The pump of a parts washer draws through a foam pad, 86 x 62 mm with 11 mm corners and 12 mm thick, and this cover holds the pad against a flat upright steel face and squeezes it by 3 to 4 mm. From the pad's centre that face has 35 intake holes of 8 mm, seven by five at 11 mm pitch, and an M4 stud 53 mm to each side that stands 8.8 mm out and takes a knurled nut 16 mm across; it is flat for 67 mm to each side and 50 mm downward. The user removes the cover by hand to rinse the pad, it stands in water-based cleaner with only 41 mm of level above the pad's centre, 0.4 kPa, to push about 3 litres a minute through, and we need 10,000 a year.

Nothing loads this cover but the foam, so 0.91 mm DC01 is enough. It is drawn as a shallow pan with a flat rim, then perforated and powder coated.

The pan is 8.5 mm deep inside, so tightening the rim down onto the face always squeezes the 12 mm pad by 3.5 mm. The pad then presses on the face all round the intake holes and grit can't slip behind it. Inside, the pan is 0.2 mm larger than the pad each way, which keeps the foam in place.

The level pushes with only 0.4 kPa, so the cover repeats the face's pattern of 35 holes of 8 mm. Each hole lies opposite its partner, and the cleaner goes straight through the foam.

The 16 mm rim carries two 4.5 mm holes for the studs. They lie 9 mm outside the pan's wall. A knurled nut has a radius of 8 mm, so it turns with 1 mm to spare and the cover comes off without tools.

The hand that lifts the cover off meets the rim's trimmed edge, and a square edge there can cut. Both sides of it are therefore rounded by 0.2 mm before the cover is coated.

CAD program (CadQuery, mm):

```python
"""Filter cover, drawn with its mouth up: the origin is the middle of the pan's outer face,
and the rim's top, at z = 9.41, bears on the steel face."""

import cadquery as cq

THIN = 0.91
DRAW_R = 3
M4_HOLE = 4.5
FILTER_W = 88
FILTER_L = 64
FILTER_H = 8.5
FILTER_R = 12
FILTER_RIM = 16
FILTER_STUDS = [(side * (FILTER_W / 2 + 9), 0) for side in (-1, 1)]
SIEVE_D = 8
EDGE_BREAK = 0.2  # on the trimmed edge that the hand meets


def pad(length, width, corner, z, height):
    """A round-cornered block that rises from z."""
    return (
        cq.Workplane("XY", origin=(0, 0, z))
        .box(length, width, height, centered=(True, True, False))
        .edges("|Z")
        .fillet(corner)
    )


def filter_form(s):
    """What lies under the drawn pan and its flat rim, up to s above the sheet's underside."""
    top = FILTER_H + s
    pocket = (
        pad(FILTER_W - 2 * s, FILTER_L - 2 * s, FILTER_R - s, s, FILTER_H)
        .faces("<Z")
        .edges()
        .fillet(DRAW_R + THIN - s)
    )
    mouth = cq.selectors.BoxSelector(
        (-FILTER_W / 2 - 1, -FILTER_L / 2 - 1, top - 0.01),
        (FILTER_W / 2 + 1, FILTER_L / 2 + 1, top + 0.01),
    )
    return (
        pad(FILTER_W + 2 * FILTER_RIM, FILTER_L + 2 * FILTER_RIM, FILTER_R + FILTER_RIM, -20, top + 20)
        .cut(pocket)
        .edges(mouth)
        .fillet(DRAW_R + s)
    )


sieve = cq.Workplane("XY", origin=(0, 0, -1)).rarray(11, 11, 7, 5).circle(SIEVE_D / 2).extrude(THIN + 2)
studs = cq.Workplane("XY").pushPoints(FILTER_STUDS).circle(M4_HOLE / 2).extrude(2 * FILTER_H)

cover = filter_form(THIN).cut(filter_form(0)).cut(sieve).cut(studs)
# Both sides of the rim's trimmed edge: from one straight stretch the fillet runs on round the whole outline
cover = cover.faces("<X").edges("|Y").fillet(EDGE_BREAK)

result = cover
```
